This plate carries a 600 mm linear slide on an optical bench. Measure x from its motor end, y from the centre line, z from the bench.

- Two 20 mm rails, 766 long from x 82, y ±68, undersides z 25; M5 every 60 from x 105. They must lie parallel.
- Bearing blocks at z 20, the last ending at x 900: M5 at x 49, 65, 890, y ±21; 4 mm dowels at x 57, y ±23 and x 890, y ±12.
- Motor bracket on the end face and at z 25: M5 at x 9, 27, y ±69.5; dowel at x 18, y −69.5.
- Sensors: M3 at x 84, 93, 856, 865, y 42; x 91, y −17.5, −36.5.
- Clips: M4 at (18.5, −15), (14, 47).
- A 3 mm lead returns underneath, y 32, x 885 to 28.
- Clamp tongues, z 6 to 12, reach y ±85.5 anywhere.

Load 500 N. Yearly: 200, plus 200 at 1,330 long.

Two lengths of one section, about 450 m a year, call for an extrusion, in 6063-T6. The die gives the 180 x 20 mm plate its raised rail seats, a groove along each side for the clamp tongues, and a groove underneath for the lead. That groove's 2.6 mm mouth keeps a 3 mm lead in once it is pushed past the lips.

An extruded face is not true enough for rails, so seats, floor and underside carry stock and are milled. Each seat keeps a shoulder 1.5 mm high on its inner side, at y ±58, against which the rail is clamped. Seats, shoulders, floor and dowel holes are cut in one set-up, so that rails and bearing blocks share one reference.

All threads are blind and end 10.5 mm above the bench, so none opens underneath. Dowel holes are reamed 0.03 mm under the pin for a press fit. Two 16 x 6 mm slots take the lead down and up again.

The part in CadQuery (millimetres):

```python
"""Short base."""

import math
import cadquery as cq

LENGTH = 900  # of the base
RAIL_SCREWS = 13
GUIDE_H = 28  # rail's underside to the block's top
PITCH = {3: 0.5, 4: 0.7, 5: 0.8, 6: 1}
CORE = {3: 2.5, 4: 3.3, 5: 4.2, 6: 5}
POINT = 140  # carbide drills
UNDER_TAP = 3  # pitches drilled past a blind thread
BASE_W, BASE_T = 180, 20
BASE_R = 0.6  # the die's corners
SLOT_Z, SLOT_DEPTH = (6, 13), 5  # side grooves for the foot clamps
RIB_Y, RIB_TOP = (55, 80), 26.5  # rail seats; each keeps a shoulder for its rail, and the near rail is the master
GROOVE_W, GROOVE_DEPTH = 4, 5  # under the base, for the far switch's lead
GROOVE_MOUTH, GROOVE_LIP = 2.6, 1  # the lead is pushed in past the lips and stays
WAY_W, WAY_L, WAY_X = 6, 16, 28  # slots that take this lead down and up again
BASE_THREAD_Z = 10.5  # where the threads in the base end
RAIL_Y, RAIL_X = 68, 82
RAIL_W = 20
RAIL_PITCH = 60
RAIL_END = 23
SHOULDER_Y = RAIL_Y - RAIL_W / 2
CARRIAGE_Z = 53
SEAT = CARRIAGE_Z - GUIDE_H
BLOCK_HOLES_Y = 21
FIXED_X, FIXED_L, FIXED_HOLES_X = 42, 30, (7, 23)
FAR_L = 20
FAR_X = LENGTH - FAR_L
DOWEL_D = 4
DOWEL_DEPTH = 7
FIXED_DOWEL_Y = 23
FAR_DOWEL_Y = 12
DOWEL_PRESS = 0.03
LUG_Y = (59, 80)
LUG_HOLES_X = (9, 27)
LUG_DOWEL = (sum(LUG_HOLES_X) / 2, -sum(LUG_Y) / 2)  # in a slot under the near lug, it puts the motor on the screw's line
SWITCH_L = 25
SWITCH_Y = 32
SWITCH_NOSE = 101
FAR_SWITCH_NOSE = 52  # from the base's far end
HOME_X = 91
HOME_Y = -27
HOME_HOLES = 19
SLIDE_SCREW_Y, SLIDE_SCREW_PITCH, SLIDE_ADJUST = 10, 9, 3
SENSOR_LEAD_D, MOTOR_LEAD_D = 3, 4
PCLIP_LEG = 8
HOME_CLIP_AT, MOTOR_CLIP_AT = (28, -15), (14, 37)
BOTH = (-1, 1)


def turned(*outline):
    """A body of revolution about z from (radius, z) corners."""
    return cq.Workplane("XZ").polyline(outline).close().revolve(360, (0, 0, 0), (0, 1, 0))


def point(d):
    return d / 2 / math.tan(math.radians(POINT / 2))


def drilled_depth(m, thread):
    return thread + UNDER_TAP * PITCH[m]


def tapped(m, thread):
    """A blind tapped hole that goes down from z = 0."""
    depth = drilled_depth(m, thread)
    return turned((0, 0), (m / 2, 0), (m / 2, -thread), (CORE[m] / 2, -thread), (CORE[m] / 2, -depth), (0, -depth - point(CORE[m])))


def reamed(d, depth):
    """A blind dowel hole that goes down from z = 0; the drill runs 1 deeper than the reamer."""
    core = DOWEL_D - 0.2
    return turned((0, 0), (d / 2 + 0.3, 0), (d / 2, -0.3), (d / 2, -depth), (core / 2, -depth), (core / 2, -depth - 1), (0, -depth - 1 - point(core)))


def rounded(corners):
    """A face from corners (u, v) or (u, v, radius)."""
    points = [c[:2] for c in corners]
    face = cq.Sketch().polygon(points + points[:1])
    for u, v, radius in (c for c in corners if len(c) > 2):
        face = face.reset().vertices(cq.selectors.NearestToPointSelector((u, v, 0))).fillet(radius)
    return face.reset()


def placed(tool, top, holes):
    """Copies of a hole's body, down from a face at height top."""
    shape = tool.val()
    return cq.Workplane("XY", origin=(0, 0, top)).pushPoints(holes).eachpoint(lambda loc: shape.moved(loc), True)


RAIL_HOLES = [(RAIL_X + RAIL_END + k * RAIL_PITCH, side * RAIL_Y) for side in BOTH for k in range(RAIL_SCREWS)]
LUG_HOLES = [(x, side * sum(LUG_Y) / 2) for side in BOTH for x in LUG_HOLES_X]
FIXED_HOLES = [(x, side * BLOCK_HOLES_Y) for side in BOTH for x in FIXED_HOLES_X]
FAR_HOLES = [(FAR_L / 2, side * BLOCK_HOLES_Y) for side in BOTH]
FIXED_DOWELS = [(FIXED_L / 2, side * FIXED_DOWEL_Y) for side in BOTH]
FAR_DOWELS = [(FAR_L / 2, side * FAR_DOWEL_Y) for side in BOTH]
SLIDE_SCREWS_X = [(SWITCH_L + side * SLIDE_SCREW_PITCH) / 2 for side in BOTH]
HOME_SCREWS = [(HOME_X, HOME_Y + side * HOME_HOLES / 2) for side in BOTH]
PCLIP_HOLES = [(HOME_CLIP_AT[0] - SENSOR_LEAD_D / 2 - PCLIP_LEG, HOME_CLIP_AT[1]), (MOTOR_CLIP_AT[0], MOTOR_CLIP_AT[1] + MOTOR_LEAD_D / 2 + PCLIP_LEG)]


def block_holes():
    return [(FIXED_X + x, y) for x, y in FIXED_HOLES] + [(FAR_X + x, y) for x, y in FAR_HOLES]


def dowel_holes():
    """Height of the face, and places: under the bearing blocks, and under the motor bracket."""
    blocks = [(FIXED_X + x, y) for x, y in FIXED_DOWELS] + [(FAR_X + x, y) for x, y in FAR_DOWELS]
    return [(BASE_T, blocks), (SEAT, [LUG_DOWEL])]


def along_switches(xs, y=0):
    """Places on the base, from the nose of each limit switch."""
    return [(SWITCH_NOSE - x, SWITCH_Y + y) for x in xs] + [(LENGTH - FAR_SWITCH_NOSE + x, SWITCH_Y + y) for x in xs]


def slide_holes():
    return along_switches(SLIDE_SCREWS_X, SLIDE_SCREW_Y)


def base_threads():
    """Size, height of the face, and places."""
    return [(5, SEAT, RAIL_HOLES + LUG_HOLES), (5, BASE_T, block_holes()), (4, BASE_T, PCLIP_HOLES), (3, BASE_T, slide_holes() + HOME_SCREWS)]


def cable_ways():
    return [(WAY_X, SWITCH_Y), (LENGTH - FAR_SWITCH_NOSE + SWITCH_L + SLIDE_ADJUST + 1 + WAY_L / 2, SWITCH_Y)]


def base_section():
    """Corners (y, z, radius) of the base."""
    def flank(side):
        y, root = side * BASE_W / 2, side * (BASE_W / 2 - SLOT_DEPTH)
        return [(y, 0), (y, SLOT_Z[0], BASE_R), (root, SLOT_Z[0], BASE_R), (root, SLOT_Z[1], BASE_R), (y, SLOT_Z[1], BASE_R), (y, BASE_T, BASE_R), (side * RIB_Y[1], BASE_T, BASE_R)]

    def groove(side):
        lip, wall = SWITCH_Y + side * GROOVE_MOUTH / 2, SWITCH_Y + side * GROOVE_W / 2
        return [(lip, 0), (lip, GROOVE_LIP, BASE_R), (wall, 2 * GROOVE_LIP, BASE_R), (wall, GROOVE_DEPTH, BASE_R)]

    def rib(side):
        step = [(side * SHOULDER_Y, SEAT), (side * SHOULDER_Y, RIB_TOP)]
        return [(side * RIB_Y[1], SEAT), *step, (side * RIB_Y[0], RIB_TOP, BASE_R), (side * RIB_Y[0], BASE_T)]

    return [*groove(-1), *groove(1)[::-1], *flank(1), *rib(1), *rib(-1)[::-1], *flank(-1)[::-1]]


part = cq.Workplane("YZ").placeSketch(rounded(base_section())).extrude(LENGTH)
for m, top, holes in base_threads():
    part = part.cut(placed(tapped(m, top - BASE_THREAD_Z), top, holes))
for top, holes in dowel_holes():
    part = part.cut(placed(reamed(DOWEL_D - DOWEL_PRESS, DOWEL_DEPTH), top, holes))
part = part.cut(cq.Workplane("XY").pushPoints(cable_ways()).slot2D(WAY_L, WAY_W).extrude(BASE_T))

result = part
```
